- Task: pass the holding torque of a motor brake, 1.9 N m either way, from a thin friction disc to the shaft while the disc stays free to slide.
- Datum: the shoulder on the shaft, 11.8 mm across, that the hub is clamped against.
- Shaft: 7.98 mm, with a 2 mm wide key that stands 0.8 mm out of it and starts 0.7 mm behind the shoulder.
- Behind: a resolver rotor begins at 7.7 mm. A nut clamps both.
- Disc: steel, 1.4 mm thick, from 1.2 to 2.6 mm; its bore is cut to suit the hub. It moves a few tenths of a millimetre as the brake works and wears.
- Around: the hub's front end stands in a recess of 19 mm diameter; further back it passes a 23 mm bore.
- Dry, with some lining dust; no grease near the linings.
- 400 a year.

The disc must slide under no load and then carry torque on an edge only 1.4 mm wide. Many small teeth suit that: 20 of module 0.8, hobbed along the whole length. At the 8 mm pitch radius 1.9 N m is 238 N. The hob leaves a fillet below a radius of about 7.53 mm, which the program does not draw, so the disc's teeth must end at 15.1 mm across to clear it. Even if only five teeth bear, on the 1.25 mm of height that remains, that is 238 / (5 x 1.4 x 1.25) = 27 MPa, low enough for a dry joint.

The tips reach 17.6 mm, which leaves 0.7 mm all round in the 19 mm recess. The teeth are cut 0.075 mm thin so that the disc floats. The price is some free play at the shaft.

C45 bar is turned and reamed to 8 mm, and the spline is hobbed from that bore. The keyway is 1 mm deep, 0.2 mm clear of the key's top, and its corners leave 1.9 mm under the tooth roots. The length is 7.7 mm, since the hub also spaces the resolver from the shoulder. Its ends are chamfered 0.3 mm so the disc slips on.

The part in CadQuery (millimetres):

```python
"""Brake hub."""

from math import acos, cos, degrees, pi, radians, sin, tan
import cadquery as cq

HUB_BORE = 8
HUB_KEY = (2, 20)
HUB_KEYWAY = 1
SPLINE_MODULE, SPLINE_TEETH, SPLINE_PLAY = 0.8, 20, 0.15
HUB_L = 7.7


def polar(radius, angle):
    return radius * cos(radians(angle)), radius * sin(radians(angle))


def toothed(module, teeth, backlash):
    """Involute teeth of 20 degrees, the first on +x."""
    pitch = module * teeth / 2
    base, tip, root = pitch * cos(radians(20)), pitch + module, pitch - 1.25 * module
    middle = (base + tip) / 2

    def half(radius):
        involute = [tan(a) - a for a in (radians(20), acos(base / max(radius, base)))]
        return degrees((pi * module / 2 - backlash) / (2 * pitch) + involute[0] - involute[1])

    step = 360 / teeth
    profile = cq.Workplane("XY").moveTo(*polar(root, -half(root)))
    for k in range(teeth):
        a = k * step
        profile = (
            profile
            .lineTo(*polar(base, a - half(base)))
            .threePointArc(polar(middle, a - half(middle)), polar(tip, a - half(tip)))
            .threePointArc(polar(tip, a), polar(tip, a + half(tip)))
            .threePointArc(polar(middle, a + half(middle)), polar(base, a + half(base)))
            .lineTo(*polar(root, a + half(root)))
            .threePointArc(polar(root, a + step / 2), polar(root, a + step - half(root)))
        )
    return profile.close()


blank = (
    cq.Workplane("XY")
    .circle((SPLINE_MODULE * (SPLINE_TEETH + 2) + 0.01) / 2)
    .circle(HUB_BORE / 2)
    .extrude(HUB_L)
    .faces("|Z")
    .edges()
    .chamfer(0.3)
)

keyway = cq.Workplane("XY").box(
    HUB_BORE / 2 + HUB_KEYWAY, HUB_KEY[0], HUB_L, centered=(False, True, False)
)

result = (
    toothed(SPLINE_MODULE, SPLINE_TEETH, SPLINE_PLAY / 2)
    .extrude(HUB_L)
    .intersect(blank)
    .cut(keyway)
)
```
